A 250 g quadcopter lands on the flat underside of a 1.5 mm plate. It needs a soft foot on each side, left and right. Datum: plate centre, x right, y forward, in mm.

- Posts above the plate stand at (±22.5, 0), (0, 22.5) and (0, −28). They can take the landing; the middle of the plate can't.
- Each post has a screw head below the plate, 3.5 across and 1.1 high, which must stay off the ground.
- Four flush screws, 3.8 across, at (±14.14, 0) and (0, ±14.14) must stay uncovered.
- A cooling window, 17 × 14, in the middle must stay open.
- 10,000 a year, with one shape for both sides.

The pad is 2 mm adhesive-backed foam, die cut, so the screw heads are 0.9 mm off a flat floor until the foam gives. A landing hard enough to squeeze it by 45% brings them to the ground, which they must stay off. So the plate must be countersunk at the posts too, for flush screws 3.8 across like the other four. No head then stands below the plate, and the pad still clears their 1.9 mm radius by 0.4 mm. The model draws only the pad, so it doesn't have these countersinks yet.

A pad across the middle would load the plate where it is weakest. Instead each pad is a chevron, 3 mm wide, with its point at the side post. Its front leg follows the line to the front post, so the landing goes into the posts. The rear leg mirrors the front one and stops short of the rear post, which stands 5.5 mm further out. In return the pad is symmetrical, and the same piece turned half round fits the other side.

It stops 2.3 mm from the side post's axis, and further from the front post's, which clears the 1.75 mm radius of the heads. The inner edge leaves the window free, and passes the flush screw beside the pad's point by 1 mm. Legs 4 mm wide would pass it by only 0.01 mm, so a die-cut pad stuck on by hand would cover part of the head. With 3 mm legs the pad is still 2.4 mm across at its point. Corners are rounded so that they don't peel.

The part in OpenSCAD (millimetres):

```openscad
// Landing pad. The right pad: a chevron whose front leg runs along the line from the side post to the front post, so that a landing goes into them. The rear leg mirrors it.

$fn = 96;

eps = 0.01;
post_reach = 22.5;
landing_t = 2;
landing_w = 3;      // legs' width, which leaves 1 to the flush screws' heads
landing_r = 1;      // corner radius
landing_gap = 2.3;  // gap from the side post's axis to the pad, and from the plate's centre line to the legs' ends

end = post_reach - landing_gap;
drop = landing_w * sqrt(2);
inner = post_reach - drop;
half = [[end, landing_gap], [landing_gap, end], [landing_gap, end - drop]];

module outline() {
    polygon(concat(
        half,
        [[inner, 0]],
        [for (i = [2:-1:0]) [half[i][0], -half[i][1]]]
    ));
}

// The inner corner is rounded first: it thickens the chevron's tip enough for the outer corners' offset.
module rounded(r) {
    offset(r = r) offset(delta = -r)
        offset(r = -r) offset(delta = r)
            children();
}

linear_extrude(height = landing_t)
    rounded(landing_r)
        outline();
```
